- Collects the ends of one phase's four coils in a servo motor and hands the current to one supply lead.
- It lies in an insulating groove 2.1 mm wide, on a radius of 39 mm round the shaft axis. Datum: the ring's middle plane in that groove. Other phases' grooves lie at 36 and 33 mm.
- The coil ends meet it every 90°, the nearest 28° from the lead.
- The lead's crimp splice stands parallel to the axis, on a radius of 36 mm. Its mouth is 8.5 mm above the datum and takes conductors 9 mm deep.
- Current: 45 A lasting, 160 A for 3 s. The winding round it runs at 130 °C.
- 1,000 a year.

A single piece of 2 mm copper wire, bent to shape, fills the groove and needs no joint of its own. One wire end alone would carry the full 45 A, at 14 A/mm². So I bring both ends up side by side, 2.1 mm between centres, into the same splice. The current then splits both ways round the ring, nearly in half: 25 A at most over 3.14 mm² is 8 A/mm². At 160 A it is 28 A/mm², which warms the copper by about 17 K in 3 s.

The splice stands 3 mm further in than the groove. Each end therefore turns up on a 3 mm bend, then steps inward through two 60° bends of the same radius. The step is finished 8.2 mm above the datum, just under the splice's mouth at 8.5. From there the ends run straight up to 17.5 mm and fill the 9 mm crimp.

CAD program (CadQuery, mm):

```python
"""U ring."""

import math
import cadquery as cq

RING_WIRE = 2
RING_PLAY = 0.1
RING_R = {"U": 39, "V": 36, "W": 33, "star": 42}
RING_END_R, RING_END_H, LEAD_R = 3, 17.5, RING_R["V"]  # a phase ring's ends rise, and step across to the circle on which the leads stand


def polar(radius, angle):
    return radius * math.cos(math.radians(angle)), radius * math.sin(math.radians(angle))


def ring_ends(phase):
    """The angle from x at which a phase ring's arc begins, its heading there, and where that end stands."""
    radius = RING_R[phase]
    angle = math.degrees(math.atan2(RING_END_R, radius) + math.asin((RING_WIRE + RING_PLAY) / 2 / math.hypot(radius, RING_END_R)))
    heading = cq.Vector(*polar(1, angle + 90), 0)
    return angle, heading, cq.Vector(*polar(radius, angle), 0) - heading * RING_END_R


def ring_step(phase):
    """How far a phase ring's ends step outward, the angle of the step's two bends, and the height that these take."""
    step = LEAD_R - RING_R[phase]
    bend = math.degrees(math.acos(1 - abs(step) / 2 / RING_END_R))
    return step, bend, polar(2 * RING_END_R, bend)[1]


phase = "U"

(angle, heading, foot), (step, _, rise) = ring_ends(phase), ring_step(phase)
knee, top = foot + cq.Vector(0, 0, RING_END_R), foot + cq.Vector(step, 0, RING_END_H)
stepped, middle = knee + cq.Vector(step, 0, rise), knee + cq.Vector(step / 2, 0, rise / 2)
up, down = cq.Vector(0, 0, 1), cq.Vector(0, 0, -1)

edges = [cq.Edge.makeLine(top, stepped)]
if step:
    edges.append(cq.Edge.makeTangentArc(stepped, down, middle))
    edges.append(cq.Edge.makeTangentArc(knee, up, middle))
edges.append(cq.Edge.makeTangentArc(knee, down, foot + heading * RING_END_R))
edges.append(
    cq.Edge.makeThreePointArc(
        foot + heading * RING_END_R,
        cq.Vector(*polar(RING_R[phase], (angle + 180) / 2), 0),
        cq.Vector(-RING_R[phase], 0, 0),
    )
)
half = cq.Wire.assembleEdges(edges)

result = (
    cq.Workplane("XY", origin=top.toTuple())
    .circle(RING_WIRE / 2)
    .sweep(half, transition="transformed")
    .mirror("XZ", (0, 0, 0), union=True)
)
```
